- Fixed axle for the middle one of three equal spur gears in a row, in a robot's wrist.
- Heights are from the gear case's floor.
- The gear runs on two ball bearings, 12 x 28 x 8 mm, at 4 to 12 and 14 to 22. It is 60 mm across and its underside is at 4.
- The floor has a 20 mm bore, 5 deep, with an M6 thread below it.
- A hardened washer, 6.4 x 16 x 1.5 mm, lies on the pin's end under the screw's head, and keeps the bearings and the gear on the pin.
- 56 mm away stands a roller bearing of 75 mm diameter, whose outer ring ends 2 mm above the floor. Its seat is in aluminium and loosens when warm; the ring must not creep out.
- Each neighbour's teeth push with 0.96 kN at peak, both the same way.
- Oil bath, up to 80 °C. 400 a year.

The two tooth forces add up to 1.9 kN, 12 mm above the floor, and try to tip the pin with 23 N m. A foot of 32 mm stands on the floor, centred by a 20 mm spigot. An M6 screw goes right through the pin; at 10 kN it keeps the whole foot in contact up to 56 N m.

The journal is 12 mm with a 6.6 mm hole. Its root sees about 100 MPa in bending, so I use 42CrMo4, turn it, and grind the bearing seat. It stands 0.1 mm above the upper bearing.

Above the foot a thin lip widens to 44 mm. It reaches 3.5 mm over the neighbouring bearing's outer ring, 0.1 mm clear of it, and so keeps that ring in place without a part of its own. The foot below stays at 32 mm, as one of more than 37 would run into that ring. The lip ends 0.5 mm under the gear.

The model, in CadQuery:

```python
"""Idler pin. z points away from the gear case's floor, which lies at z = 98."""

import cadquery as cq

LEAD_IN = 0.5
SLIP = 0.04
SLIDING = 0.012  # play of the bearings' standing inner rings on the journal (g5)
CLEAR = {3: 3.4, 4: 4.5, 5: 5.5, 6: 6.6, 8: 9, 10: 11, 12: 13.5, 16: 17.5, 20: 22, 24: 26}


def rod(diameter, start, end):
    return cq.Workplane("XY", origin=(0, 0, start)).circle(diameter / 2).extrude(end - start)


GEAR_FLOOR = -98
IDLER_PILOT_D, IDLER_PILOT_LENGTH, SUPPORT_AT = 20, 5, 84
BEARINGS = {"6001": (12, 28, 8), "6002": (15, 32, 9), "6006": (30, 55, 13), "6804": (20, 32, 7), "6805": (25, 37, 7), "NU1009": (45, 75, 16),
            "22210": (50, 90, 23), "GE35": (35, 55, 25)}
SIDE_MESH = (102, 118)
IDLER_TOP = SIDE_MESH[0] + 18
SUPPORT_END, IDLER_LIP_D = SUPPORT_AT + BEARINGS["NU1009"][2], 44

pilot = rod(IDLER_PILOT_D - SLIP / 2, 0.5 - GEAR_FLOOR - IDLER_PILOT_LENGTH, -GEAR_FLOOR).faces("<Z").edges().chamfer(LEAD_IN)
collar = rod(32, -GEAR_FLOOR, SUPPORT_END + 0.1).faces("<Z").edges().chamfer(LEAD_IN)
lip = rod(IDLER_LIP_D, SUPPORT_END + 0.1, SIDE_MESH[0] - 0.5).faces("<Z or >Z").edges().chamfer(LEAD_IN)
shoulder = rod(16, SIDE_MESH[0] - 0.5, SIDE_MESH[0])
journal = rod(12 - SLIDING, SIDE_MESH[0], IDLER_TOP + 0.1).faces(">Z").edges().chamfer(LEAD_IN)

result = (
    pilot.union(collar).union(lip).union(shoulder).union(journal)
    .faces(">Z").workplane(origin=(0, 0, 0)).hole(CLEAR[6])
)
```
